A control cabinet needs the panel for its door. Two upright stiffening tubes will be welded behind it, 380 mm either side of the centre, so it needn't be stiff by itself.

The opening is 836 x 1,844 mm. A foam strip 12 mm wide and 6 mm thick, stuck to the back of the door, must seal on the frame all the way round; the shut door leaves it a gap of 4.5 mm. At the sides there is 67 mm of frame beyond the opening, shared with hinges and latches.

From the door's centre, seen from outside (right, up), it carries:

- touch screen at (0, 250): body 262 x 182, four M4 screws on 282 x 202;
- stop button at (0, 40): body 30 x 30, screws on 54 x 54;
- isolator at (-220, -100): body 36 x 36, screws on 54 x 54.

Wood dust outside; painted; 120 a year.

The seal sets the outline. A 12 mm strip with 2 mm to spare on either side needs a 16 mm lap, so the door measures 868 x 1,876 mm and still leaves 51 mm of frame at each side for hinges and latches.

With tubes behind it, the sheet can stay flat, but the two uprights are not enough. Between them the top and bottom edges run free for 735 mm: a steady push of only 0.1 N per mm of their length would bow them out by about 10 mm. The foam's push fades as they give way, but the strip is squeezed by just 1.5 mm and they would yield nearly all of that, so dust would get in. The designer of the tubes is therefore asked for two more, 25.4 x 25.4 x 1.5 mm like the uprights and 734 mm long, welded across the door's back from upright to upright, their outer faces 70 mm from the top and bottom edges. Under the same push such a tube bends by less than 0.2 mm and the sheet beyond it by less than 0.1 mm, so the strip keeps most of its squeeze. The sheet has no window or screw hole where they lie. The model below is the sheet alone, without any of the four tubes. Folded edges would stiffen it too, but they would take up the lap where the seal lies and add four bends to a large panel. Laser cutting gives the outline, windows and screw holes in one setting, with no tooling for 120 doors a year.

The material is DC01, 1.9 mm thick, about 24 kg: smooth for painting and thick enough to weld the tubes on. Each window is 1 mm larger than the body that passes through it, and the fittings' flanges cover the edge. The screw holes are 4.5 mm, for M4 from behind.

The part in build123d (millimetres):

```python
"""Cabinet door."""

from build123d import *

def grid(xs, ys, *rest):
    return [(x, y, *rest) for x in xs for y in ys]


def both(size):
    return (-size, size)


def corners(x0, x1, y0, y1):
    return [(x0, y0), (x1, y0), (x1, y1), (x0, y1)]


GA14 = 1.9
CLEAR = {4: 4.5, 5: 5.5, 6: 6.6, 8: 9, 10: 11, 12: 13.5, 16: 17.5, 20: 22}
OPENING = (836, 1844)
DOOR_LAP = 16
DOOR_W, DOOR_H = (size + 2 * DOOR_LAP for size in OPENING)
FITTINGS = {  # width and height of the flange; width, height and depth of what passes through the sheet
    "Touch screen": (300, 220, 262, 182, 45),
    "Stop button": (72, 72, 30, 30, 50),
    "Isolator": (72, 72, 36, 36, 60),
    "Filter fan": (204, 204, 164, 164, 70),
    "Outlet filter": (204, 204, 164, 164, 20),
    "Upper entry": (180, 60, 140, 24, 8),
    "Floor entry": (290, 64, 252, 32, 8),
    "Air unit": (110, 70, 0, 0, 0),
}
ON_DOOR = {"Touch screen": (0, 250), "Stop button": (0, 40), "Isolator": (-220, -100)}


def polygon(points, mode=Mode.ADD):
    """A polygon in the sketch, whichever way round its points run."""
    area = sum(a[0] * b[1] - b[0] * a[1] for a, b in zip(points, points[1:] + points[:1]))
    Polygon(*(points if area > 0 else points[::-1]), align=None, mode=mode)


def centred(w, h):
    return corners(-w / 2, w / 2, -h / 2, h / 2)


def plate(t, outline, bores=(), windows=()):
    """A flat piece on z = 0. bores: (x, y, d); windows: outlines."""
    with BuildPart() as part:
        with BuildSketch():
            polygon(outline)
            for window in windows:
                polygon(window, Mode.SUBTRACT)
            for x, y, d in bores:
                with Locations((x, y)):
                    Circle(d / 2, mode=Mode.SUBTRACT)
        extrude(amount=t)
    return part.part


def fitting_screws(name, x=0, y=0):
    w, h = FITTINGS[name][:2]
    return [(x + dx, y + dy) for dx, dy in grid(both(w / 2 - 9), both(h / 2 - 9))]


def cut_outs(places):
    """The screw holes and windows that a sheet needs for its fittings."""
    bores = [(*point, CLEAR[4]) for name, place in places.items() for point in fitting_screws(name, *place)]
    windows = [[(x + dx, y + dy) for dx, dy in centred(FITTINGS[name][2] + 1, FITTINGS[name][3] + 1)] for name, (x, y) in places.items() if FITTINGS[name][2]]
    return bores, windows


result = plate(GA14, centred(DOOR_W, DOOR_H), *cut_outs(ON_DOOR))
```
